Under a drone's 40 L spray tank, one fitting must strain the liquid and share it between two pumps. Datum: where the pumps' common axis crosses the outlet's vertical axis.

- Tank: HDPE floor 44 mm above the datum, with a 20 mm outlet. The joint is permanent and tight.
- Pumps: one each side, shoulders 32 mm from the datum. Each has a 20 mm plug 12 mm long, with an O-ring of 2 mm cord in a groove 16.8 mm across.
- Strainer: a cartridge 28 mm across and 80 mm long, open at both ends. It stands on the drain cap, which shuts its foot, and comes out downward for cleaning.
- Drain: a standard G 1 1/4 cap with a flat seal closes the bottom.
- Up to 12 L/min to each pump; the only pressure is the tank's head.
- Pesticide and fertiliser. 30,000 a year.

A permanent joint to an HDPE tank means welding, so the fitting is HDPE too. Injection moulding forms it with slides for the bore and the two ports. The ports are then reamed and the drain's thread is cut, because seals depend on them.

The strainer stands upright in the middle. Its top is held in a throat 0.08 mm under its size, so all the liquid enters inside it and leaves through the mesh. Below the throat the bore opens to about 35 mm, which leaves some 3 mm round the cartridge for the liquid to reach the ports. Dirt stays inside and falls out with the drain cap.

The bowl ends 36 mm below the datum in a 41.9 mm thread. In a 20 mm port the O-ring, 20.8 mm across when free, is squeezed by 0.4 mm, a fifth of its cord. Each port has a lead-in so the ring is not cut, and 3.5 mm of wall. A flange 3 mm thick at the middle, which its draft thins to 2.3 mm at two sides, spreads the weld on the tank's floor.

CAD program (CadQuery, mm):

```python
"""Sump tee. Welded under the tank's outlet: the strainer stands in its bowl, over the drain cap, and a pump's inlet plugs into each side."""

import math
import cadquery as cq

TANK_FLOOR = 276
PUMP_Z = 232
TEE_HALF = 32
TEE_RISE = TANK_FLOOR - PUMP_Z
BOWL_D = 41.9
BOWL_BORE = 35
BOWL_FOOT = -36
STRAINER_D = 28
STRAINER_SEAT = 26
INLET_D = 20


def spun(profile):
    """A profile of (radius, height) turned about Z."""
    return cq.Workplane("XZ").polyline(profile).close().revolve(360, (0, 0), (0, 1))


# The strainer's seat and the bowl
seat = STRAINER_D / 2 - 0.04
mouth = seat + (TEE_RISE - STRAINER_SEAT) * math.tan(math.radians(0.5))
bowl = spun([(0, BOWL_FOOT), (BOWL_BORE / 2, BOWL_FOOT), (BOWL_BORE / 2 - 0.5, STRAINER_SEAT - 5), (seat, STRAINER_SEAT), (mouth, TEE_RISE), (0, TEE_RISE)])

# A reamed port with its lead-in
port = (
    cq.Workplane("XY")
    .polyline([
        (0, TEE_HALF),
        (INLET_D / 2 + 0.8, TEE_HALF),
        (INLET_D / 2, TEE_HALF - 1.6),
        (INLET_D / 2, TEE_HALF - 20),
        (0, TEE_HALF - 20),
    ])
    .close()
    .revolve(360, (0, 0), (0, 1))
)

# The flange's underside rises outwards by the draft
rise = 26 * math.tan(math.radians(1.5))
wedge = (
    cq.Workplane("XZ")
    .polyline([
        (0, TEE_RISE - 3),
        (26, TEE_RISE - 3 + rise),
        (26, TEE_RISE + 1),
        (-26, TEE_RISE + 1),
        (-26, TEE_RISE - 3 + rise),
    ])
    .close()
    .extrude(40, both=True)
)
flange = (
    cq.Workplane("XY", origin=(0, 0, TEE_RISE - 4))
    .rect(50, 2 * TEE_HALF)
    .extrude(4)
    .edges("|Z")
    .fillet(24.9)
    .intersect(wedge)
)

neck = STRAINER_D / 2 + 3.4
body = spun([(0, BOWL_FOOT), (BOWL_D / 2, BOWL_FOOT), (BOWL_D / 2, STRAINER_SEAT - 5), (neck, STRAINER_SEAT + 1), (neck, TEE_RISE - 6), (neck + 2, TEE_RISE - 2), (0, TEE_RISE - 2)])
tee = (
    cq.Workplane("XZ")
    .circle(27 / 2)
    .extrude(TEE_HALF, both=True)
    .union(body)
    .union(flange)
    .cut(bowl)
    .cut(port)
    .cut(port.mirror("XZ"))
)

result = tee
```
